Pull-pull steering on small models needs a horn with two opposite arms and long throw, offering links for 0.9 mm wire from 14 mm or less out to 18 mm or more. It sits on a servo's 25-tooth spline, 3.5 mm high above a Ø8.8 collar and tapered by 0.5° a side to Ø4.83 at the tip, under an M2 screw with a Ø4 head. Stall is 0.54 N·m and may fall on one arm at any link; the horn should be light, works wet, and is needed 50,000 times a year.

Injection-moulded acetal keeps the horn light and stands water. Its tapered socket is 0.03 mm tight on the spline, so it has no play.

Each arm reaches 20 mm, with holes at 13.4, 15.6, 17.8 and 20 mm. It is 2 mm thick, has no lightening window, and narrows from the Ø6.9 hub to a 4 mm tip.

A window near the hub, from 3.9 to 10.8 mm, would take out material along the middle, where bending stress is lowest. But it would leave two strips about 2 mm wide, which also bend between its ends. With 27 N on the outer hole, the strips would see 25 MPa from the arm's bending and 32 from their own, 57 MPa in all. Acetal yields near 65. On the innermost hole the force rises to 40 N, and the stress would rise to about 70 MPa, so full stall there would miss the brief. The arms are therefore solid. They see at most 33 MPa, where they meet the hub with 27 N on the outer hole, and add only 0.07 g to the horn.

The part in CadQuery (millimetres):

```python
"""Long horn, drawn upside down: the arms' outer face lies on z = 0, and the socket opens towards +z.
SPLINE_TOP and JOURNAL_TOP are the heights of the spline's tip and foot above the servo's base."""

import math
import cadquery as cq

DRAFT = 0.5
LEAD_IN = 0.2  # chamfer at the mouth of seats
BREAK = 0.1
SPLINE_TEETH = 25
SPLINE_D = 4.9
SPLINE_ROOT = 4.35
SPLINE_LAND = 0.18
SPLINE_TOP = 30
JOURNAL_TOP = 26.3
HORN_HUB_D, HORN_H, ARM_T, ARM_TIP_D = 6.9, 4.2, 2, 4
SOCKET_DEPTH, SOCKET_GRIP, HORN_HOLE, HORN_RECESS_D, HORN_RECESS_H = 2.7, 0.03, 2.3, 4.4, 0.6
LINK_HOLE, LINK_PITCH = 1, 2.2
LONG_REACH = 20


def polar(r, degrees):
    return r * math.cos(math.radians(degrees)), r * math.sin(math.radians(degrees))


def lean(height):
    """How far a drafted wall moves in over a height."""
    return height * math.tan(math.radians(DRAFT))


def spline(z, grip=0.0):
    """The serration of the output at height z; it tapers by its draft, and a horn's socket is smaller by its grip."""
    less = 0.01 + 2 * lean(z - JOURNAL_TOP) + grip
    pitch, tip, root = 360 / SPLINE_TEETH, (SPLINE_D - less) / 2, (SPLINE_ROOT - less) / 2
    land, floor = math.degrees(SPLINE_LAND / SPLINE_D), math.degrees(SPLINE_LAND / 2 / SPLINE_ROOT)
    tooth = ((root, floor - pitch / 2), (tip, -land), (tip, land), (root, pitch / 2 - floor))
    return [polar(r, k * pitch + a) for k in range(SPLINE_TEETH) for r, a in tooth]


def turned(*points):
    """A half section (radius, z) revolved about z."""
    return cq.Workplane("XZ").polyline(points).close().revolve(360, (0, 0, 0), (0, 1, 0))


def seat(d, mouth, floor, lead=LEAD_IN):
    """A round seat on the centre line, from its chamfered mouth to its floor."""
    step = math.copysign(lead, floor - mouth)
    return turned((0, mouth), (d / 2 + lead / 2, mouth), (d / 2, mouth + step), (d / 2, floor), (0, floor))


def arms(reach, root_d=HORN_HUB_D):
    """Two tapered arms with round tips, on opposite sides of the hub."""
    slope = math.degrees(math.acos((root_d - ARM_TIP_D) / 2 / reach))
    (rx, ry), (tx, ty) = polar(root_d / 2, slope), polar(ARM_TIP_D / 2, slope)
    end = reach + ARM_TIP_D / 2
    return (
        cq.Workplane("XY")
        .moveTo(rx, ry)
        .threePointArc((0, root_d / 2), (-rx, ry))
        .lineTo(-reach - tx, ty)
        .threePointArc((-end, 0), (-reach - tx, -ty))
        .lineTo(-rx, -ry)
        .threePointArc((0, -root_d / 2), (rx, -ry))
        .lineTo(reach + tx, -ty)
        .threePointArc((end, 0), (reach + tx, ty))
        .close()
    )


def links(reach, holes):
    return [reach - k * LINK_PITCH for k in range(holes)]


radii = links(LONG_REACH, 4)

hub = turned((0, ARM_T), ((HORN_HUB_D - BREAK) / 2, ARM_T), (HORN_HUB_D / 2 - BREAK, HORN_H), (0, HORN_H))

socket = (
    cq.Workplane("XY", origin=(0, 0, HORN_H - SOCKET_DEPTH))
    .polyline(spline(SPLINE_TOP, SOCKET_GRIP))
    .close()
    .workplane(offset=SOCKET_DEPTH)
    .polyline(spline(SPLINE_TOP - SOCKET_DEPTH, SOCKET_GRIP))
    .close()
    .loft(ruled=True)
)

result = (
    arms(LONG_REACH)
    .extrude(ARM_T)
    .union(hub)
    .cut(socket)
    .cut(seat(SPLINE_D + BREAK, HORN_H, HORN_H - 1.5 * LEAD_IN))
    .pushPoints([(0, 0)])
    .circle(HORN_RECESS_D / 2)
    .cutBlind(HORN_RECESS_H)
    .pushPoints([(0, 0)])
    .circle(HORN_HOLE / 2)
    .cutThruAll()
    .pushPoints([(side * r, 0) for r in radii for side in (1, -1)])
    .circle(LINK_HOLE / 2)
    .cutThruAll()
)
```
